This is the power key in a robot cleaner's keypad, and it passes a fingertip's push to a small switch on the board below. With the keypad's centre and the board's top face as datum, the switch's button is 3.5 mm across at (10.5, −5.3), its top is 5 mm up, and it moves 0.25 mm at 1.6 N. The key shows through the right half of an opening shaped like a 45 × 21 mm slot with round ends, cut off at y = −0.1; a mirror-image key fills the half left of x = 0. The bezel's underside forms a ledge 5.5 mm up, over a pocket of 47.2 × 23.2 mm with the same round ends, and the key's face should lie level with the bezel's at 12.2 mm. It is wiped with damp cloths; 50,000 a year.

The switch gives only 0.25 mm of travel, so the key must rest on it and nowhere else. I mould it in PC, which is stiff and takes wiping.

The visible body is a quarter of a 44.6 × 20.6 mm slot. It leaves 0.2 mm round the curve and, at its foot, 0.3 mm to the twin key, which the draft opens to 0.45 mm at the face. Its top is at 12.2 mm.

A flange stands out 0.9 mm along the outer edge only and keeps the key from falling out of the bezel. Its upper face is at 5.2 mm, 0.3 mm under the ledge. With no gap there, the ledge could hold the switch pressed.

A plunger of 2.4 mm, centred over the switch, reaches down to 5 mm. The rest is hollow from below, with 1.2 mm walls and a 1.5 mm top, so most of the face cools evenly. The plunger spoils this as drawn: it is 2.4 mm solid on a 1.5 mm top, and is likely to pull a sink mark into the visible face. Before the mould is cut, it must become a tube, 3.2 mm outside and 1.6 mm inside, hollow right up to the underside of the top, with 0.25 mm radii at the root. Its wall is then about 0.8 mm, 53% of the top, and it still fits on the 3.5 mm button. Everything draws straight out of the mould.

The model, in build123d:

```python
"""Power key. x and y count from the keypad's centre; the board's top face lies at z = 65."""

import math
from build123d import *

WALL = 2
DRAFT = 0.6
CORNER, RIB_CORNER = WALL / 2, WALL / 4  # inside radii of mouldings
TOP = 77
DECK_TOP = 73.8
DECK = DECK_TOP - WALL
KEYPAD_L = 47
KEYPAD_W = 23
KEY_AT = (10.5, -5.3)
KEY_LEDGE, KEY_FOOT = DECK - 1.3, DECK - 2.8
KEY_BOARD_Z = 63.4
BOARD_T = 1.6
BELLY = 10
FLOOR = BELLY + WALL


def polar(r, angle, centre=(0, 0)):
    return centre[0] + r * math.cos(math.radians(angle)), centre[1] + r * math.sin(math.radians(angle))


def bearing_of(a, b):
    return math.degrees(math.atan2(b[1] - a[1], b[0] - a[0]))


def polygon(*points, r=0):
    with BuildSketch() as sketch:
        Polygon(*points, align=None)
        if r:
            fillet(sketch.vertices(), r)
    return sketch.face()


def rect(x0, x1, y0, y1, r=0):
    x0, x1, y0, y1 = *sorted((x0, x1)), *sorted((y0, y1))
    return polygon((x0, y0), (x1, y0), (x1, y1), (x0, y1), r=r)


def centred(width, depth, at=(0, 0), r=0):
    return rect(at[0] - width / 2, at[0] + width / 2, at[1] - depth / 2, at[1] + depth / 2, r)


def disc(d, at=(0, 0)):
    return Face(Wire.make_circle(d / 2, Plane((*at, 0))))


def hull(*circles):
    """The taut outline round circles (centre, radius), given anticlockwise."""
    pairs = list(zip(circles, circles[1:] + circles[:1]))
    normals = [bearing_of(a, b) - math.degrees(math.acos((r - s) / math.dist(a, b))) for (a, r), (b, s) in pairs]
    edges = []
    for ((a, r), (b, s)), normal, after in zip(pairs, normals, normals[1:] + normals[:1]):
        edges.append(Edge.make_line(polar(r, normal, a), polar(s, normal, b)))
        edges.append(Edge.make_three_point_arc(*[polar(s, normal + (after - normal) % 360 * f, b) for f in (0, 0.5, 1)]))
    return Face(Wire(edges))


def slot(a, b, width):
    return hull((a, width / 2), (b, width / 2))


def stadium(length, width, at=(0, 0)):
    return slot((at[0] - (length - width) / 2, at[1]), (at[0] + (length - width) / 2, at[1]), width)


def common(a, b):
    return (a & b).face()


def softened(face, r):
    """The sketch with its sharp corners rounded."""
    edges = face.outer_wire().order_edges()
    corners = [b @ 0 for a, b in zip(edges, edges[1:] + edges[:1]) if (a % 1).get_angle(b % 0) > 1]
    return face.fillet_2d(r, [face.vertices().sort_by_distance(at)[0] for at in corners])


def prism(face, z0, z1, draft=None, on=Plane.XY):
    """The sketch, at its size at z0, extruded to z1; walls over 3 high lean in by the draft."""
    draft = DRAFT * (abs(z1 - z0) > 3) if draft is None else draft
    solid = Solid.extrude(Pos(0, 0, z0) * face, (0, 0, z1 - z0))
    if draft:
        walls = [f for f in solid.faces() if abs(f.normal_at().Z) < 0.001]
        solid = solid.draft(walls, Plane((0, 0, z0), z_dir=(0, 0, math.copysign(1, z1 - z0))), draft)
    return on.location * solid


def pad(faces, z0, z1, draft=None, on=Plane.XY, mode=Mode.ADD):
    add([prism(face, z0, z1, draft, on) for face in (faces if isinstance(faces, list) else [faces])], mode=mode)


def level_edges(shape, z):
    return shape.edges().filter_by(lambda edge: all(abs((edge @ t).Z - z) < 0.001 for t in (0, 0.5, 1)))


def basin(face, z0, z1, r=CORNER, draft=None):
    """A hollow that opens at z0; its floor at z1 meets its walls in a radius."""
    hollow = prism(face, z0, z1, draft)
    return hollow.fillet(r, level_edges(hollow, z1))


def rooted(upright, z, r=CORNER):
    """A wall, rib or boss with a fillet round its foot, where it leaves the face at z."""
    size = upright.bounding_box()
    way = math.copysign(1, size.center().Z - z)
    ground = prism(centred(size.size.X + 4 * r, size.size.Y + 4 * r, tuple(size.center())[:2]), z, z - way * 2 * TOP, 0)
    standing = upright + ground
    foot = standing.faces().filter_by(lambda face: abs(face.center().Z - z) < 0.001).sort_by(SortBy.AREA)[-1]
    return standing.fillet(r, [edge for wire in foot.inner_wires() for edge in wire.edges()]) - ground + upright


def on_floor(faces, z0, z1, draft=None, r=CORNER, level=FLOOR):
    """Pads with a fillet where they leave the floor at `level`."""
    add([rooted(prism(face, z0, z1, draft), level, r) for face in (faces if isinstance(faces, list) else [faces])])


def key_outline(grow):
    return common(stadium(KEYPAD_L - 2.4 + 2 * grow, KEYPAD_W - 2.4 + 2 * grow), rect(0.15 - min(grow, 0), 30, -20, -0.4 + min(grow, 0)))


flange = KEY_LEDGE - 0.3  # play, so that the ledge never holds the switch down
with BuildPart() as key:
    pad(key_outline(0), flange, TOP + 0.2)
    pad(key_outline(0.9), KEY_FOOT, flange)
    fillet(level_edges(key, flange) & key.faces().filter_by_position(Axis.Z, flange + 1, TOP).edges(), 0.3)
    add(basin(softened(key_outline(-1.2), 0.8), KEY_FOOT, TOP - 1.3, 0.6), mode=Mode.SUBTRACT)
    on_floor(disc(2.4, KEY_AT), TOP - 1, KEY_BOARD_Z + BOARD_T + 5, r=RIB_CORNER, level=TOP - 1.3)  # plunger

result = key.part
```
